We need the lower closure for a micro servo, 200,000 a year, used in dust and damp air. It supports the circuit board and anchors the lead. In mm, x runs from the output end, y from the centreline, z up from the underside.

- Case above: 16.05 x 8.3, corners R0.6, seam at z 4.2. Its lips hang 0.5 below, 0.35 thick, from y ±3.35 outward (8 long, mid-length) and from x 15.25 outward (2 long, at y -0.8).
- Board: underside z 1.4, x 2.1 to 15.1, y ±3.2, with the corner at (15.1, -3.2) cut off straight, 1.9 along each edge, to clear the screw from below. Ø0.74 pegs at (3.25, ±2.4) reach z 0.9.
- Motor: Ø4 at (13.17, 1.29), down to z 1.8.
- Screws, Ø1: two from above at (1.05, ±3), ending at z 1.7, 40 N pull together; one from below at (15, -3), head Ø1.75, seated at z 0.6.
- Lead: three Ø0.6 wires abreast, under an R0.5 tooth centred at x 0.8, z 4.5.

The cover is a shallow tub with 0.8 mm walls and floor, injection moulded in PA6-GF30. The glass-filled grade limits swelling in damp air, so the seam keeps its fit. Half a degree of draft lets it leave the mould straight.

Four ledges rise to z 1.4 and reach 0.3 mm under the board's long edges, clear of the pegs. The wall is relieved slightly round the motor. Rebates take the case's lips with 0.06 mm of side clearance.

The screws from above cut their own thread in Ø0.85 holes, with 2.5 mm of screw inside the cover and 0.6 mm of spare depth. The screw from below passes a Ø1.05 hole, and a corner notch gives its head a flat seat.

At the output end a solid jaw carries a channel 1.9 mm wide for the three wires. Its trough follows the tooth above at 0.45 mm, less than a wire's thickness, so the lead is squeezed and kinked.

The model, in build123d:

```python
"""Bottom cover."""

from math import cos, radians, sin
from build123d import *

LENGTH, WIDTH, CORNER_R = 16.05, 8.3, 0.6
LOWER_SEAM = 4.2
BASE_R = 0.5
SEAM_BREAK = 0.06
NOTCH, NOTCH_R = (2.0, 2.1), 1.05
TOP_NOTCH_Z, BOTTOM_NOTCH_Z = 16.7, 0.6
TAB_EDGE_R = 0.1
WALL, DRAFT, INNER_R, FLOOR_R = 0.8, 0.5, 0.24, 0.18  # glass-filled nylon, which keeps its size along the flow, from the gate at the output end
NOTCH_WALL = 0.5
LIP_T, LIP_HIGH, LIP_GAP, SIDE_LIP, END_LIP, END_LIP_Y = 0.35, 0.5, 0.06, 8, 2, -0.8  # locating lips at the lower seam
LEAD_IN = 0.15
SCREW_END, SCREW_Y = 1.05, 3.0
TOP_SCREW_L = 15
SCREW_HOLE, PILOT_D, PILOT_SPARE, BOSS_R = 1.05, 0.85, 0.6, 0.9
TOP_SCREWS = [(SCREW_END, -SCREW_Y), (SCREW_END, SCREW_Y)]
BOTTOM_SCREW = (LENGTH - SCREW_END, -SCREW_Y)
MODULE = 0.15
PINION_TEETH, FIRST_TEETH, WHEEL_TEETH = 12, 24, 42
CENTRE_PLAY = 0.02
CENTRES = MODULE * (PINION_TEETH + WHEEL_TEETH) / 2 + CENTRE_PLAY
FIRST_CENTRES = MODULE * (PINION_TEETH + FIRST_TEETH) / 2 + CENTRE_PLAY
FIRST_ANGLE, MOTOR_ANGLE = -17, 66  # main pin to first pin, first pin to motor
OUTPUT = (4.1, 0)
MAIN = (OUTPUT[0] + CENTRES, 0)
FIRST = (MAIN[0] + CENTRES * cos(radians(FIRST_ANGLE)), CENTRES * sin(radians(FIRST_ANGLE)))
MOTOR = (FIRST[0] + FIRST_CENTRES * cos(radians(MOTOR_ANGLE)), FIRST[1] + FIRST_CENTRES * sin(radians(MOTOR_ANGLE)))
MOTOR_L = 8
MOTOR_Z = 9.8
MOTOR_ROOM_R = 2.12
BOARD_T = 0.4
BOARD_TOP = MOTOR_Z - MOTOR_L
BOARD_Z = BOARD_TOP - BOARD_T
PEG_X = 3.25
LEDGE_LONG, LEDGE_WIDE = 2.8, 0.45  # the near ledges run into the screw bosses
LEAD_GAP = 0.45
LEAD_CHANNEL = 1.9
JAW_LONG, JAW_WIDE, TOOTH_X, TOOTH_R, TOOTH_HIGH = 1.5, 2.7, 0.8, 0.5, 0.2
UP = (Align.CENTER, Align.CENTER, Align.MIN)


def disc(place, radius):
    with BuildSketch() as plan:
        with Locations(place):
            Circle(radius)
    return plan.face()


def case_plan():
    with BuildSketch() as plan:
        with Locations((LENGTH / 2, 0)):
            RectangleRounded(LENGTH, WIDTH, CORNER_R)
    return plan.face()


def corner_plan(screws, long, wide, radius):
    """Rounded blocks that reach so far in from the corners at these screws."""
    with BuildSketch() as plan:
        with Locations(*[(LENGTH * (x > LENGTH / 2), WIDTH / 2 * y / abs(y)) for x, y in screws]):
            RectangleRounded(2 * long, 2 * wide, radius)
    return plan.sketch


def room_plan():
    """The inside of the case between its walls and its three screw bosses."""
    near, far, side = WALL, LENGTH - WALL, WIDTH / 2 - WALL
    x, y, r, boss = SCREW_END + BOSS_R, SCREW_Y - BOSS_R, INNER_R, BOSS_R - INNER_R
    corners = [(near, y, r), (near, -y, r), (x, -y, boss), (x, -side, r), (LENGTH - x, -side, r), (LENGTH - x, -y, boss), (far, -y, r), (far, side, r), (x, side, r), (x, y, boss)]
    with BuildSketch() as plan:
        with BuildLine():
            FilletPolyline([c[:2] for c in corners], radius=[c[2] for c in corners], close=True)
        make_face()
    return plan.face()


def behind_notches(screws):
    return corner_plan(screws, *[size + NOTCH_WALL for size in NOTCH], NOTCH_R + NOTCH_WALL)


def base_plan():
    with BuildSketch() as plan:
        add(case_plan())
        add(corner_plan([BOTTOM_SCREW], *NOTCH, NOTCH_R), mode=Mode.SUBTRACT)
        fillet([plan.vertices().sort_by_distance(corner)[0] for corner in ((LENGTH - NOTCH[0], -WIDTH / 2), (LENGTH, NOTCH[1] - WIDTH / 2))], BASE_R + 0.1)
    return plan.face()


def lip_plan(gap=0.0):
    """The lips on the inner half of the wall: one along each side and one at the far end, beside the motor."""
    reach = LIP_T + gap
    with BuildSketch() as plan:
        with Locations(*[(LENGTH / 2, side * (WIDTH / 2 - WALL + reach / 2)) for side in (-1, 1)]):
            Rectangle(SIDE_LIP + 2 * gap, reach)
        with Locations((LENGTH - WALL + reach / 2, END_LIP_Y)):
            Rectangle(reach, END_LIP + 2 * gap)
    return plan.sketch


def drafted(plan, start, end, edge=0.0):
    """A prism that narrows by the draft from the height start to the height end, where its edge may be rounded."""
    way = (0, 0, 1 if end > start else -1)
    with BuildPart() as prism:
        extrude(Pos(0, 0, start) * plan, abs(end - start), dir=way)
        draft(prism.faces().filter_by(Plane.XY, reverse=True), Plane((0, 0, start), z_dir=way), DRAFT)
        if edge:
            fillet(prism.edges().group_by(Axis.Z)[-1 if end > start else 0], edge)
    return prism.part


def jaw_plan():
    with BuildSketch() as plan:
        RectangleRounded(2 * JAW_LONG, JAW_WIDE, 2 * INNER_R)
    return plan.face()


def across_lead():
    """On the axis of the tooth that kinks the lead."""
    return Location((TOOTH_X, 0, LOWER_SEAM + TOOTH_R - TOOTH_HIGH), (90, 0, 0))


def lead_channel():
    """The way through the lower jaw: a flared mouth, then the trough."""
    floor = LOWER_SEAM - LEAD_GAP
    with BuildPart() as channel:
        with BuildSketch(Plane.XZ):
            Polygon((0, floor - LEAD_IN), (LEAD_IN, floor), (JAW_LONG + WALL, floor), (JAW_LONG + WALL, LOWER_SEAM), (0, LOWER_SEAM), align=None)
        extrude(amount=LEAD_CHANNEL / 2, both=True)
        with Locations(across_lead()):
            Cylinder(TOOTH_R + LEAD_GAP, LEAD_CHANNEL)
    return channel.part


def bottom_room():
    """The tub, less the lead's lower jaw and the board's ledges."""
    with BuildPart() as room:
        add(drafted(room_plan(), LOWER_SEAM, WALL, FLOOR_R))
        add(drafted(disc(MOTOR, MOTOR_ROOM_R), LOWER_SEAM, BOARD_Z))
        extrude(behind_notches([BOTTOM_SCREW]), BOTTOM_NOTCH_Z + NOTCH_WALL, dir=(0, 0, 1), mode=Mode.SUBTRACT)
        add(drafted(jaw_plan(), WALL, LOWER_SEAM), mode=Mode.SUBTRACT)
        with Locations((PEG_X, 0, WALL), (MAIN[0], 0, WALL)):
            with GridLocations(0, WIDTH - 2 * WALL, 1, 2):
                Box(LEDGE_LONG, 2 * LEDGE_WIDE, BOARD_Z - WALL, align=UP, mode=Mode.SUBTRACT)
    return room.part


with BuildPart() as cover:
    add(drafted(case_plan(), LOWER_SEAM, BOTTOM_NOTCH_Z, TAB_EDGE_R))
    add(drafted(base_plan(), LOWER_SEAM, 0, BASE_R))
    chamfer(cover.edges().group_by(Axis.Z)[-1], SEAM_BREAK)
    add(bottom_room(), mode=Mode.SUBTRACT)
    extrude(Pos(0, 0, LOWER_SEAM) * lip_plan(LIP_GAP), -LIP_HIGH - 2 * LIP_GAP, mode=Mode.SUBTRACT)
    add(lead_channel(), mode=Mode.SUBTRACT)
    with Locations((0, 0, LOWER_SEAM)):
        with Locations(BOTTOM_SCREW):
            Hole(SCREW_HOLE / 2)
        with Locations(*TOP_SCREWS):
            CounterSinkHole(PILOT_D / 2, SCREW_HOLE / 2, LOWER_SEAM - TOP_NOTCH_Z + TOP_SCREW_L + PILOT_SPARE, 90)

result = cover.part
```
